The first gear of a small servo sits on the motor's shaft, runs greased at up to 14,600 rpm and passes on 13 mN·m at stall. With heights from the motor's mounting face, the 2.0 mm shaft is knurled to 2.03 mm from 0.8 to 2.5 mm; 9.6 mm to the side, an aluminium wheel with 53 teeth of module 0.3, 20° pressure angle and a profile shift of −0.4 runs between 1.4 and 2.4 mm. A fixed hood of 4.52 mm bore surrounds the gear, open only toward the wheel, between the motor's boss at 0.6 mm and a roof at 2.7 mm; 600 are needed a year.

Centre distance and wheel leave 2 × 9.6 / 0.3 − 53 = 11 teeth. So few would be undercut at 20°, so the profile is shifted outward by 0.4, which matches the wheel.

The tooth force is 13.1 / 1.65 = 8 N on a 1 mm face. That is some 70 MPa at the root, so free-cutting brass will do. It is turned and hobbed, then tumbled to take off the burrs.

The tips measure 4.14 mm, 0.19 mm clear of the hood all round. From tooth root to the 2.0 mm bore there is 0.4 mm of metal. That is enough for a light press on the knurl, which needs no key or glue. A length of 1.7 mm covers the wheel's whole face and leaves 0.2 mm to the boss and to the roof. Each tooth is thinned by 0.015 mm for running play.

The model, in CadQuery:

```python
"""Motor pinion. z = 0 is its end toward the motor, 0.8 mm above the motor's mounting face."""

import math
import cadquery as cq

MODULE, TEETH, SHIFT, ANGLE = 0.3, 11, 0.4, 20
BACKLASH = 0.015  # off each tooth: 0.3 degrees at the output
MOTOR_SHAFT_D = 2.0
MOTOR_PINION_L = 1.7


def polar(radius, angle):
    return radius * math.cos(angle), radius * math.sin(angle)


tip = MODULE * (TEETH + 2 + 2 * SHIFT) / 2
root = tip - 2.25 * MODULE
foot = MODULE * TEETH / 2 * math.cos(math.radians(ANGLE))  # the base circle


def half_tooth(radius):
    """Half the angle that an involute tooth takes up at that radius."""
    alpha, roll = math.radians(ANGLE), math.acos(min(foot / radius, 1))
    at_pitch = (math.pi / 2 + 2 * SHIFT * math.tan(alpha) - BACKLASH / MODULE) / TEETH
    return at_pitch + math.tan(alpha) - alpha - math.tan(roll) + roll


def gear_outline():
    """Spur teeth, the first on +x."""
    step, half = math.tau / TEETH, half_tooth(foot)
    outline = cq.Workplane("XY").moveTo(*polar(root, -half))
    for k in range(TEETH):
        a = k * step
        rise, fall = (
            [polar(r, a + side * half_tooth(r)) for r in (foot, (foot + tip) / 2, tip)]
            for side in (-1, 1)
        )
        gap = [polar(root, a + turn) for turn in (half, step / 2, step - half)]
        outline = (
            outline.lineTo(*rise[0])
            .threePointArc(rise[1], rise[2])
            .threePointArc(polar(tip, a), fall[2])
            .threePointArc(fall[1], fall[0])
            .lineTo(*gap[0])
            .threePointArc(gap[1], gap[2])
        )
    return outline.close()


result = (
    gear_outline()
    .extrude(MOTOR_PINION_L)
    .faces(">Z")
    .workplane(origin=(0, 0, 0))
    .hole(MOTOR_SHAFT_D)
)
```
